- Carries one clamping jaw of a tyre changer along a radial slot in the round table. Four per machine, 4,000 a year.
- Datum: the jaw bolt's axis at the table's top face; outward is positive.
- Table: 600 mm across. The slot is 24 mm wide, open at the rim, with a round end 85 mm from the centre. The underside is ground flat 11.5 mm below the top, over a 60 mm wide way that starts 68 mm from the centre.
- Travel: the datum moves from 129 to 255 mm from the centre.
- Above: a jaw carrier that rests on the table, held by an M12 bolt at 0 and an M10 screw at +30 mm.
- Below: a link whose top face is 21 mm down, turning round the M12 bolt.
- Two of the four also carry welded cheeks, 22 to 78 mm out and 17 to 25 mm either side of the middle.
- Worst load: 7.7 kN from the cylinders 81 mm below the table top, against 3.85 kN at the jaw 50 mm above it and 3.85 kN at the link 25 mm below.
- Soap, water and grit.

Cocking is the main problem: the three forces add up to about 720 N m, trying to tip the slide in its slot. I therefore make it 135 mm long. With the jaw fully out, 100 mm is still under the table.

The section is a T, 56 mm wide and 20 mm high. A 23.6 mm tongue guides it in the slot and ends flush with the table's top, so the carrier clamps onto it. The shoulders sit 11.8 mm down, which leaves 0.3 mm of play under the ground way.

The tongue stops 30 mm inside the jaw bolt, but the heel runs on for another 25 mm. A full-length tongue would hit the slot's end before the jaw was fully in; the heel passes under the solid plate.

I laser-cut S355 plate, which also takes the cheeks' welds, mill the tongue and drill 13 and 11 mm holes. Zinc plating protects it from the soap.

CAD program (FreeCAD, mm):

```python
"""Slide."""

import FreeCAD as App
import Part
from FreeCAD import Vector

SLOT_W = 24
WAY_T = 11.5
SLIDE_Z = -20
SLIDE_X = (-55, 80)
SLIDE_W = 56
TONGUE_X = -30
TONGUE_W = SLOT_W - 0.4
SLIDE_STEP = -WAY_T - 0.3
SECOND_BOLT = 30

base = Part.makeBox(
    SLIDE_X[1] - SLIDE_X[0], SLIDE_W, SLIDE_STEP - SLIDE_Z,
    Vector(SLIDE_X[0], -SLIDE_W / 2, SLIDE_Z),
)
# the heel runs on under the table, against cocking
tongue = Part.makeBox(
    SLIDE_X[1] - TONGUE_X, TONGUE_W, -SLIDE_Z,
    Vector(TONGUE_X, -TONGUE_W / 2, SLIDE_Z),
)

slide = base.fuse(tongue).removeSplitter()
slide = slide.cut(Part.makeCylinder(13 / 2, -SLIDE_Z, Vector(0, 0, SLIDE_Z)))
slide = slide.cut(Part.makeCylinder(11 / 2, -SLIDE_Z, Vector(SECOND_BOLT, 0, SLIDE_Z)))

result = slide
Part.show(result)
```
